- Spreads the light of an LED strip, so that a robot's status colour shows as even bars and not as dots.
- Below: a 3 mm aluminium floor with three slots, each 88 x 12 mm, in a row at 104 mm pitch. The light shines down through them.
- The floor has four M3 threads on the same line, 52 and 156 mm each side of the middle.
- Above: the LED board, 330 x 20 mm, on 4 mm spacers. It is held by the same four screws, which go in with medium threadlocker.
- Dust from the floor must not reach the LEDs through the slots.
- No load but the screws' clamping. Indoors, 5 to 35 °C.
- Two per robot, 800 a year.

One strip over all three slots is simpler than three windows, and the board's own screws can hold it. I give it the board's outline, 330 x 20 mm. It then overlaps each slot by 4 mm along both sides and by 17 mm at the far ends, which closes them to dust without a frame or glue.

Clear acrylic hardly scatters light, so the LEDs would still show through it as dots. I therefore choose opal acrylic, 3 mm thick, which does scatter it. The 4 mm of air above then lets each LED's cone widen before it meets the sheet. Whether the bars look even is to be tested. At 3 mm the strip is stiff enough to lie flat between screws 104 mm apart.

The four 3.2 mm holes fall between the slots and beyond their far ends, so no screw throws a shadow in a window. They leave 7 mm of acrylic to the strip's ends, enough not to crack when clamped. But liquid threadlocker can crack acrylic that is under stress, as it is round laser-cut holes. So I ask the board's designer to have these four M3 screws go in dry, with a nylon patch near their tips instead, where the floor's threads grip it. The shape is flat, so it is laser-cut in one pass, with 2 mm corners.

The part in FreeCAD (millimetres):

```python
"""Light diffuser."""

import FreeCAD as App
import Part
from FreeCAD import Vector

LIGHT_L = 330
LIGHT_W = 20
LIGHT_PITCH = 104
DIFFUSER_T = 3  # opal acrylic sheet
LIGHT_HOLES = [(k - 1.5) * LIGHT_PITCH for k in range(4)]

t = DIFFUSER_T

strip = Part.makeBox(LIGHT_L, LIGHT_W, t, Vector(-LIGHT_L / 2, -LIGHT_W / 2, 0))
corners = [e for e in strip.Edges if abs(e.Length - t) < 1e-6]
strip = strip.makeFillet(2, corners)
strip = strip.cut([Part.makeCylinder(3.2 / 2, t, Vector(x, 0, 0)) for x in LIGHT_HOLES])

result = strip
Part.show(result)
```
